- Carries one linear stage of a welding gantry on top of two posts.
- Datum: top face, centreline, and s measured from the rear end.
- On top: a stage base 880 long and 100 wide, lying along its full length from s = 0. It has M5 screws at ±40.75 from the centreline, s = 70 to 790 in steps of 120, and 4 mm dowels on the centreline at s = 70 and 790.
- Below: posts 50 long and 100 wide, centred at s = 120 and 850. Each has M10 threads at ±25 and 8 mm dowels, 10 proud, at ±40.
- Corner braces under it, on the posts' inner faces: M6 threads at ±30, s = 157 and 813.
- Load: 350 N from the carriage, whose middle runs from s = 145 to 745.
- The stage needs a flat seat.
- 24 a year.

Sag between the posts decides the thickness. Aluminium flat bar of 100 × 30 mm, taken as resting freely on posts 730 mm apart, bends by 350 × 730³ / (48 × 69,000 × 225,000) = 0.18 mm. The corner braces reduce that. A 20 mm bar would reach 0.6 mm.

The bar is bought thicker, sawn to the stage's 880 mm and faced on both sides to 30 mm, since its top is the stage's seat. Nothing may stand above that seat, so the M10 heads are sunk 10.5 mm and the M6 heads 7 mm. That leaves 19.5 mm of metal under the M10 heads.

The M5 threads are blind, 11 mm deep. The stage's two dowels are pressed into holes 7 mm deep. The posts' dowels enter slip-fit holes 11 mm deep from below, 1 mm deeper than the dowels stand proud, so the girder seats on the posts' faces.

CAD program (CadQuery, mm):

```python
"""Girder. The top face is z = 0 and the centreline x = 0; the rear end is at y = 390, so s = 390 - y."""

import cadquery as cq

PITCH = {5: 0.8}
CLEARANCE = {6: 6.6, 10: 11}
COUNTERBORE = {6: 11, 10: 17.5}
DOWEL_D = 4
SHORT_DOWEL_L = 12
LARGE_DOWEL_D = 8
LARGE_DOWEL_L = 20
DOWEL_FIT = 0.02
DOWEL_TIGHT = DOWEL_D - DOWEL_FIT
LARGE_SLIP = LARGE_DOWEL_D + DOWEL_FIT
STAGE_L = 880
FLOOR_Z = 5
BASE_DOWEL_IN = SHORT_DOWEL_L - FLOOR_Z
MOUNT_START, MOUNT_PITCH, MOUNT_Y = 70, 120, 40.75
SIDE_W = 100
GIRDER_T = 30
POST_D = 50
POST_Y = (-460, 270)
X_STAGE_Y = 390
RUNOUT = 1  # of the drill, beyond the reamer


def tapped(size, depth):
    """Radius and depth, from the mouth inward."""
    r = (size - PITCH[size]) / 2
    drilled = depth + 3 * PITCH[size]
    return [(0, 0), (size / 2, 0), (size / 2, depth), (r, depth), (r, drilled), (0, drilled + 0.6 * r)]


def reamed(size, depth):
    """Radius and depth, from the mouth inward."""
    r = round(size - 0.14, 1) / 2
    drilled = depth + RUNOUT
    return [
        (0, 0),
        (size / 2 + 0.3, 0),
        (size / 2, 0.3),
        (size / 2, depth),
        (r, depth),
        (r, drilled),
        (0, drilled + 0.6 * r),
    ]


def blind_holes(section, points, z=0, inward=-1):
    """Cutters for blind holes from the face at z; inward is the sense of drilling along z."""
    tool = (
        cq.Workplane("XZ")
        .polyline([(r, z + inward * depth) for r, depth in section])
        .close()
        .revolve(360, (0, 0, 0), (0, 1, 0))
        .val()
    )
    return cq.Workplane("XY").pushPoints(points).eachpoint(lambda loc: tool.moved(loc))


def grid(xs, ys):
    return [(x, y) for x in xs for y in ys]


def both(v):
    return (-v, v)


MOUNT_STATIONS = [X_STAGE_Y - s for s in range(MOUNT_START, STAGE_L - 50, MOUNT_PITCH)]
DOWEL_STATIONS = (MOUNT_STATIONS[0], MOUNT_STATIONS[-1])
POST_SCREWS_X = both(25)
GUSSET_SCREWS_X = both(30)
GUSSET_AT = [(POST_Y[0] + POST_D / 2, 1), (POST_Y[1] - POST_D / 2, -1)]
POST_DOWELS_X = both(40)
LARGE_IN = LARGE_DOWEL_L / 2

stage = blind_holes(tapped(5, 11), grid(both(MOUNT_Y), MOUNT_STATIONS))
stage_dowels = blind_holes(reamed(DOWEL_TIGHT, BASE_DOWEL_IN), grid((0,), DOWEL_STATIONS))
post_dowels = blind_holes(reamed(LARGE_SLIP, LARGE_IN + 1), grid(POST_DOWELS_X, POST_Y), z=-GIRDER_T, inward=1)

girder = (
    cq.Workplane("XY")
    .center(0, X_STAGE_Y - STAGE_L / 2)
    .rect(SIDE_W, STAGE_L)
    .extrude(-GIRDER_T)
    .cut(stage)
    .cut(stage_dowels)
    .faces(">Z")
    .workplane(origin=(0, 0, 0))
    # posts
    .pushPoints(grid(POST_SCREWS_X, POST_Y))
    .cboreHole(CLEARANCE[10], COUNTERBORE[10], 10.5)
    .cut(post_dowels)
    .faces(">Z")
    .workplane(origin=(0, 0, 0))
    # gussets
    .pushPoints(grid(GUSSET_SCREWS_X, [y + 12 * way for y, way in GUSSET_AT]))
    .cboreHole(CLEARANCE[6], COUNTERBORE[6], 7)
)

result = girder
```
